- Inside the right skirt of a toilet's seat cover, this part holds a wiper's guide rod and passes the sitter's weight to the bowl's rim.
- Datum: the rod's axis at mid-length; outward, rearward and up are positive.
- Rod: 8 mm, 395 mm long, tapped M4 at both ends. Plates close the assembly at -200.5 and +200.5 mm.
- The rear plate has another 4.5 mm hole, 11.5 mm outward.
- The skirt's inner face is 23.9 mm outward, leaning in 1.2 degrees upward. Its M3 screws sit at -169.5, -126.5, -44.5, 1.5, 127.5 and 171.5 mm.
- Two flat switches, 7 mm thick, face inward at -146.5 and 156.5 mm, M3. The wiper's slider reaches 12 mm outward.
- The rim is 27 mm below; the seat is 19.5 mm above.
- A drive screw runs 27 mm inward.
- Load: 750 N down, 1,500 N if someone sits to one side.
- Damp. One a year.

A shallow channel does both jobs: its web stands on the rim, and its two end flanges hold the rod. It is laser-cut from 3 mm 5052-H32 sheet, which bends without cracking, and black anodised against damp.

The web's outer face lies 23.65 mm from the rod, just inside the skirt. That leaves 1.65 mm between a 7 mm switch and the slider. For 370 mm of its length the web reaches down to 0.1 mm above the rim. Even 1,500 N on this side gives only 1.4 MPa on the rim. This runner stops 15.5 mm short of each end, clear of the bends.

The flanges are 24 mm high and 401 mm apart outside, so the 395 mm rod just fits between them. They end 11 mm inward of the rod, clear of the drive screw. The web has eight M3 threads for skirt and switches. The rear flange has a 5.4 mm seat for a clinch nut, as 3 mm of aluminium is thin for an M4 thread.

The part in build123d (millimetres):

```python
"""Right rail. The origin lies on the web's outer face at mid-length, level with the rod and 23.65 mm outward of its axis; x points outward, y rearward and z up."""

from build123d import *

RIGHT, LEFT, REAR, FRONT, UP, DOWN = (Vector(v) for v in [(1, 0, 0), (-1, 0, 0), (0, 1, 0), (0, -1, 0), (0, 0, 1), (0, 0, -1)])
UNDER = (Align.CENTER, Align.CENTER, Align.MAX)
SIDES = (-1, 1)
BOWL_Z = 105
RIM_H = 285
RIM_PLAY = 0.1
SWITCH_SPOT = 14
TRIP = 3
WIPE = 295
WIPER_Z = 417
ROD_X = 157
SHEET_T = 3
BACK_PLATE_Y = -175
SIDE_RAIL_X, SIDE_RAIL_H, SIDE_RAIL_L, SIDE_FLANGE_X, SIDE_SCREW_X = 180.65, 24, 401, 146, 168.5
RUNNER_L = 370
SIDE_RAIL_Y = BACK_PLATE_Y - SIDE_RAIL_L / 2
SKIRT_SCREW_Y = (-545, -502, -420, -374, -248, -204)
SLIDER_L = 78
BUMPER_L = 10
BUSH_FLANGE = 1
SLIDER_Y = BACK_PLATE_Y - SHEET_T - BUMPER_L - BUSH_FLANGE - SLIDER_L / 2
TARGET_W, TARGET_Y = 14, SLIDER_Y - 9
WIPER_SWITCH_Y = (TARGET_Y + TARGET_W / 2 - TRIP + SWITCH_SPOT, TARGET_Y - WIPE - TARGET_W / 2 + TRIP + SWITCH_SPOT)
CLEAR = {3: 3.4, 4: 4.5, 5: 5.5, 6: 6.6, 8: 9}
CLINCH = {3: (4.2, 6.3, 1.5), 4: (5.4, 7.9, 2)}  # self-clinching nuts: hole, body, height


def at(x, y, z, up=UP, along=None):
    """A place whose own z points along up, and whose own x along along."""
    return Location(Plane((x, y, z), x_dir=along or (REAR if abs(up.X) > 0.9 else RIGHT), z_dir=up))


def bore(d, depth):
    Cylinder(d / 2, depth, align=UNDER, mode=Mode.SUBTRACT)


def folded(points, thickness):
    """The section of a sheet whose middle runs through points, bent at an inner radius of one thickness."""
    with BuildSketch() as section:
        with BuildLine() as middle:
            FilletPolyline(*points, radius=1.5 * thickness)
        add(Face(Wire([*(left := middle.wire().offset_2d(thickness / 2, side=Side.LEFT, closed=False)).edges(),
                       *(right := middle.wire().offset_2d(thickness / 2, side=Side.RIGHT, closed=False)).edges(),
                       *(Edge.make_line(end, min((right @ 0, right @ 1), key=lambda p: (p - end).length)) for end in (left @ 0, left @ 1))])))
    return section.sketch


SIDE_RAIL_TAPS = [y - SIDE_RAIL_Y for y in (*SKIRT_SCREW_Y, *WIPER_SWITCH_Y)]

t, end, inner = SHEET_T, SIDE_RAIL_L / 2, SIDE_FLANGE_X - SIDE_RAIL_X
with BuildPart() as rail:
    extrude(folded([(inner, t / 2 - end), (-t / 2, t / 2 - end), (-t / 2, end - t / 2), (inner, end - t / 2)], t), amount=2 * SIDE_RAIL_H, both=True)
    with BuildSketch(Plane.YZ) as side_view:
        Rectangle(SIDE_RAIL_L + 2, SIDE_RAIL_H)
        Rectangle(RUNNER_L, WIPER_Z - BOWL_Z - RIM_H - RIM_PLAY, align=(Align.CENTER, Align.MAX))
        fillet(side_view.vertices().group_by(Axis.Y)[0], 5)
    extrude(amount=2 * inner, both=True, mode=Mode.INTERSECT)
    with Locations(*[at(0, y, 0, RIGHT) for y in SIDE_RAIL_TAPS]):
        bore(3, t)
    with Locations(*[at(ROD_X - SIDE_RAIL_X, side * end, 0, REAR * side) for side in SIDES]):
        bore(CLEAR[4], t)
    with Locations(at(SIDE_SCREW_X - SIDE_RAIL_X, end, 0, REAR)):
        bore(CLINCH[4][0], t)

result = rail.part
```
